On a glass-lifting machine, a hydraulic cylinder moves the chassis sideways on its front axle, and a pair of these parts anchors the cylinder's fixed eye, 58 mm wide with a 20 mm pin, to an upright steel frame plate. Taking the pin's axis as datum, the plate's face is 65 mm to one side and parallel to the axis; the cylinder passes through a window in it, 60 mm wide along the axis and from 34 mm below to 42 mm above it, and a cross tube welded through the plate has its top 52 mm below the axis. The pair's inner faces stand 60 mm apart, flush with the window's sides. The cylinder pushes with up to 22.6 kN and pulls with 13.8 kN, square to the plate and shared by the pair, outdoors; 400 parts are needed a year.

Each part takes half the push, 11.3 kN, straight into the frame plate. A flat lug welded on edge does this without bending across its thickness if the weld holds both its faces, so I cut it by laser from 15 mm S355.

The eye end has a 26 mm radius round the 20 mm hole. Beside the hole, 32 × 15 mm of steel remains, which sees about 24 MPa. From there the lug widens to a 74 mm foot, from 42 mm below the axis to 32 mm above, to spread the weld beside the window. The foot ends 10 mm above the cross tube's top, which leaves room for both welds.

With square edges, the foot couldn't be welded well enough. Its inner face is flush with the window's side, so a fillet fits only on the outside. The push pulls the lug off the plate, 7.5 mm from that outer face, and would bend such a weld with up to 85 N m, some 275 MPa in a 5 mm throat. Both long edges of the foot therefore have a 5 mm × 45° bevel, milled after the laser has cut the outline. Both are then welded full, at about 15 MPa, and the inner one is dressed flush so that the cylinder still passes.

Welding would pull a finished hole out of line with its partner. The laser therefore cuts it at 17 mm, and it is drilled and reamed through the pair afterwards to the 20 mm drawn; its 0.8 mm chamfers, cut last, guide the pin in.

CAD program (build123d, mm):

```python
"""Shift lug."""

import math
from build123d import *

LEAD_IN = 0.8
SPINE_IN, KEEL_T = 50, 10
SPINE_OUT = SPINE_IN + KEEL_T
SHIFT_BASE_X = -125
SHIFT_PIN_D = 20
SHIFT_LUG_T = 15
FOOT_BEVEL = 5  # for a weld on each face; the inner one is dressed flush
Z = Vector(0, 0, 1)
CUT = Mode.SUBTRACT


def wrap(*rounds):
    """Sketch: tangents anticlockwise round circles (u, v, radius). No radius: a sharp corner; a negative one: a hollow."""
    rounds = [(Vector(r[:2]), r[2] if len(r) > 2 else 0) for r in rounds]
    lines = []
    for (a, ra), (b, rb) in zip(rounds, rounds[1:] + rounds[:1]):
        way = (b - a).normalized().rotate(Axis.Z, -math.degrees(math.asin((rb - ra) / (b - a).length)))
        left = Z.cross(way)
        lines.append((a - left * ra, b - left * rb, way))
    edges = []
    for (start, end, way), (following, _, _) in zip(lines, lines[1:] + lines[:1]):
        edges.append(Edge.make_line(start, end))
        if (following - end).length > 1e-6:
            edges.append(Edge.make_tangent_arc(end, way, following))
    add(Face(Wire(edges)))


def holes(d, *centres):
    """Sketch: round holes."""
    with Locations(*centres):
        Circle(d / 2, mode=CUT)


def lead_in(part, d):
    """Chamfers both mouths of the holes of that size."""
    chamfer([e for e in part.edges().filter_by(GeomType.CIRCLE) if e.is_closed and abs(2 * e.radius - d) < 1e-6], LEAD_IN)


with BuildPart() as p:
    with BuildSketch(Plane.XZ):
        wrap((0, 0, 26), (-SHIFT_BASE_X - SPINE_OUT, -42), (-SHIFT_BASE_X - SPINE_OUT, 32))
        holes(SHIFT_PIN_D, (0, 0))
    extrude(amount=SHIFT_LUG_T / 2, both=True)
    chamfer(p.edges().filter_by(Axis.Z), FOOT_BEVEL)  # the foot's two long edges
    lead_in(p, SHIFT_PIN_D)

result = p.part
```
